- Carries a drone's battery pack in and out of its box, through a door at the rear.
- Datum: centre of the tray's top face; x to the rear.
- Pack: 206 x 92 mm, 2.5 kg, centred, lying on soft strips. Two straps, 20 mm wide and 1.2 mm thick, go round pack and carrier at x = ±60 mm.
- Guides: a groove along each side, 2.3 mm high. The groove bottoms are 109 mm apart and the lips 100 mm apart. The grooves end in flared mouths.
- Length between the box's front wall and the closed door: 258.5 mm.
- Below: 4 mm to the floor.
- Load: 49 N from the pack on landing, and a hand's pull to draw it out, perhaps with gloves.
- 200 a year.

The grooves take a sheet of about 2 mm, so the tray is 2 mm phenolic laminate, routed flat. Between the lips, 49 N spread over the pack's length gives 49 x 100 / 8 = 610 N mm on 137 mm³, or about 4.5 MPa.

It is 258 mm long and 108.4 mm wide. The length fills the box to within 0.5 mm, so the front wall and the door keep the pack in place fore and aft. The corners are cut by 4 mm to find the grooves.

Four slots, 23.5 x 3.4 mm, let the straps pass close to the pack's sides. They end 0.6 mm inside the guide lips, so the straps don't rub there, and leave 4.8 mm of laminate to the edge.

Behind the pack, 26 mm of tray is free. A slot 64 x 17 mm there takes the fingers, with a 6 mm bar left to pull on.

CAD program (build123d, mm):

```python
"""Battery tray. The origin is the centre of its underside, so the brief's datum is at z = 2; x to the rear."""

from build123d import *

BATTERY = (206, 92, 70)
SLED_L = 258
SLED_W = 108.4
SLED_T = 2
SLED_NOSE = 4
SLED_GRIP, SLED_GRIP_BAR = (17, 64), 6  # finger slot
STRAP_X = 60
STRAP_SLOT = (23.5, 3.4)

with BuildPart() as tray:
    with BuildSketch() as plan:
        Rectangle(SLED_L, SLED_W)
        chamfer(plan.vertices(), SLED_NOSE)
        with GridLocations(2 * STRAP_X, BATTERY[1] + STRAP_SLOT[1], 2, 2):
            SlotOverall(*STRAP_SLOT, mode=Mode.SUBTRACT)
        with Locations(((SLED_L - SLED_GRIP[0]) / 2 - SLED_GRIP_BAR, 0)):
            SlotOverall(SLED_GRIP[1], SLED_GRIP[0], rotation=90, mode=Mode.SUBTRACT)
    extrude(amount=SLED_T)

result = tray.part
```
